The power board and flight controller of our sprayer lie between two hub plates, 38 mm apart, and must stay dry. Design the wall round them. The upper plate has to lift off again.

From the hub's centre: eight arm tubes, 30 mm across, come in at 22.5° + 45°k at mid-height and end at radius 90. They are pushed in lengthwise after the wall is fitted. Clamp blocks 45 mm wide begin 96 mm out along each arm. Leads up to 8 mm thick pass at 0°, 180°, 225°, 270° and 315°, 11 mm above the lower plate, and at 90°, 225° and 315°, 27.5 mm above it. They must not chafe.

The wall carries no load from the arms. Spray, rain and hosing reach its outside. 120 a year.

Only a narrow ring is free between the tubes' ends at 90 mm and the clamps at 96 mm. I put a 1.5 mm wall there, from 93 to 94.5 mm. That thickness also suits a standard rubber grommet.

The ring has sixteen flats, one for each arm and one between each two. On a flat a grommet seats evenly, which it would not do on a curve. The eight lead holes are 12 mm. The tube holes are 30.4 mm and closed all round, so the arms slide through with 0.2 mm each side for sealant.

The wall is 36.5 mm high. Its foot is bedded in sealant on the lower plate, and the 1.5 mm left above takes a squeezed foam ring, so that the upper plate lifts off cleanly. With holes facing fourteen ways, a mould would need many slides, which 120 a year cannot repay. It is printed in PA12.

CAD program (CadQuery, mm):

```python
"""Bay wall."""

import math
import cadquery as cq

ARMS = 8
ARM_ANGLES = [22.5 + 45 * k for k in range(ARMS)]
HUB_GAP = 38
BAY_R = 94.5
BAY_WALL = 1.5
BAY_H = 36.5
BAY_TUBE_HOLE = 30.4
BAY_LOW, BAY_HIGH = 11, 27.5  # the leads' two levels over the floor
BAY_PORTS = [*[(a, BAY_LOW) for a in (0, 180, 225, 270, 315)], *[(a, BAY_HIGH) for a in (90, 225, 315)]]
GROMMET_HOLE = 12


def polar(r, degrees):
    a = math.radians(degrees)
    return (r * math.cos(a), r * math.sin(a))


def bay_outline(width):
    """A ring with a flat for each arm and one between each two, about the wall's middle."""
    outline = cq.Workplane("XY")
    for side in (1, -1):
        corner_r = (BAY_R + (side * width - BAY_WALL) / 2) / math.cos(math.pi / (2 * ARMS))
        corners = [polar(corner_r, ARM_ANGLES[0] * (k + 0.5)) for k in range(2 * ARMS)]
        outline = outline.polyline(corners).close()
    return outline


wall = bay_outline(BAY_WALL).extrude(BAY_H)
for d, (a, z) in [*((BAY_TUBE_HOLE, (a, HUB_GAP / 2)) for a in ARM_ANGLES), *((GROMMET_HOLE, port) for port in BAY_PORTS)]:
    plane = cq.Plane(origin=(*polar(BAY_R - 2 * BAY_WALL, a), z), normal=(*polar(1, a), 0))
    wall = wall.cut(cq.Workplane(plane).circle(d / 2).extrude(3 * BAY_WALL))

result = wall
```
